- A ring seal between a plastic motor cap and the machined rim of a robot's shoulder.
- All sizes are from the motor's axis.
- Rim: flat, 178 mm inside and about 202 mm outside.
- Cap: 204 mm across at its foot, with a 3 mm wall and four solid lugs for M5 screws on a 190 mm circle, at 45°.
- The cap's moulding stub stands on its underside, centred 88.5 mm from the axis. The seal must not lie under it.
- Gap when tightened: 1 mm.
- Hosed down to IP65; the cap is taken off for motor service.
- Need: 200 a year.

A plastic cap held at four points bows between its screws, so the seal must be soft enough to follow it. Closed-cell foam 1.5 mm thick, squeezed to 1 mm, does that without loading the cap much. But foam can't stop the screws at that gap: driven home on foam alone, they would crush it under the lugs and bow the cap more. So the cap's designer is asked for a foot under each lug, 1 mm high, 11.5 mm long across the lug and 5 mm wide, with the screw's hole through its middle. The feet stand on the rim through slots in the ring, and hold the gap at 1 mm each time the cap is put back. The screws are tightened to 0.5 N m, which presses each with about 500 N: 17 N/mm² on a foot's 29 mm², under half of what the cap's ABS yields at. Thread locker keeps them from working loose. The locker must be kept off the cap, as it can crack the plastic.

The ring is 204 mm outside, level with the cap's foot. Its bore is 181 mm: 1.5 mm a side back from the edge of the rim, and 2 mm outside the centre of the moulding stub, which so stays clear of the foam if it is less than 4 mm across. But the stub's centre is only 0.5 mm inside the edge of the rim, so part of it hangs over the rim: it must be trimmed to 0.5 mm high at most, or it can hold the cap up.

The four slots for the feet are 12 mm long and 5.5 mm wide. They leave only 1.75 mm of foam on the inside, the narrowest place; the hole for a round foot of the same area would leave 0.15 mm. At each end of a slot the lug, 16 mm wide, still presses on 2 mm. On the outside the slots leave about 4.2 mm, about 3 mm of it over the rim, and that is the side most of the water comes from. Some can creep in under the screws' heads, and only the 1.75 mm inside each slot and the 2 mm at its ends keep that out. Between the lugs only the cap's 3 mm wall presses on the foam, about 2 mm of it over the rim, so the seal must be tested.

Laser cutting from sheet needs no tool.

The model below draws only the foam ring, with its slots for the cap's feet: it still lacks the feet themselves, the trimmed stub and any seal under the screws' heads. Until the cap has its feet, nothing stops the screws at the 1 mm gap.

CAD program (build123d, mm):

```python
"""Cap gasket."""

import math
from build123d import *

FOAM = 1.5
CLEAR = {3: 3.4, 4: 4.5, 5: 5.5, 6: 6.6, 8: 9, 10: 11, 12: 13.5, 16: 17.5}
UP = (Align.CENTER, Align.CENTER, Align.MIN)
CENTRE = [(0, 0)]


def polar(radius, angle):
    return radius * math.cos(math.radians(angle)), radius * math.sin(math.radians(angle))


def circle_of(across, count, start=0):
    return [polar(across / 2, start + 360 * k / count) for k in range(count)]


def rod(d, z0, z1, spots=CENTRE, mode=Mode.ADD):
    with Locations(*[(u, v, min(z0, z1)) for u, v in spots]):
        Cylinder(d / 2, abs(z1 - z0), align=UP, mode=mode)


CAP_SCREWS = circle_of(190, 4, 45)
CAP_R = 102
CAP_GASKET_BORE = 181
FOOT_SLOT_L = 12  # the cap's feet, 11.5 x 5 and 1 high, stand on the rim through these slots
outer = 2 * CAP_R
bore = CAP_GASKET_BORE
screw = 5
spots = CAP_SCREWS

with BuildPart() as gasket:
    rod(outer, 0, FOAM)
    rod(bore, 0, FOAM, mode=Mode.SUBTRACT)
    with BuildSketch():
        with PolarLocations(Vector(spots[0]).length, len(spots), 45):
            SlotOverall(FOOT_SLOT_L, CLEAR[screw], rotation=90)  # along the screws' circle
    extrude(amount=FOAM, mode=Mode.SUBTRACT)

result = gasket.part
```
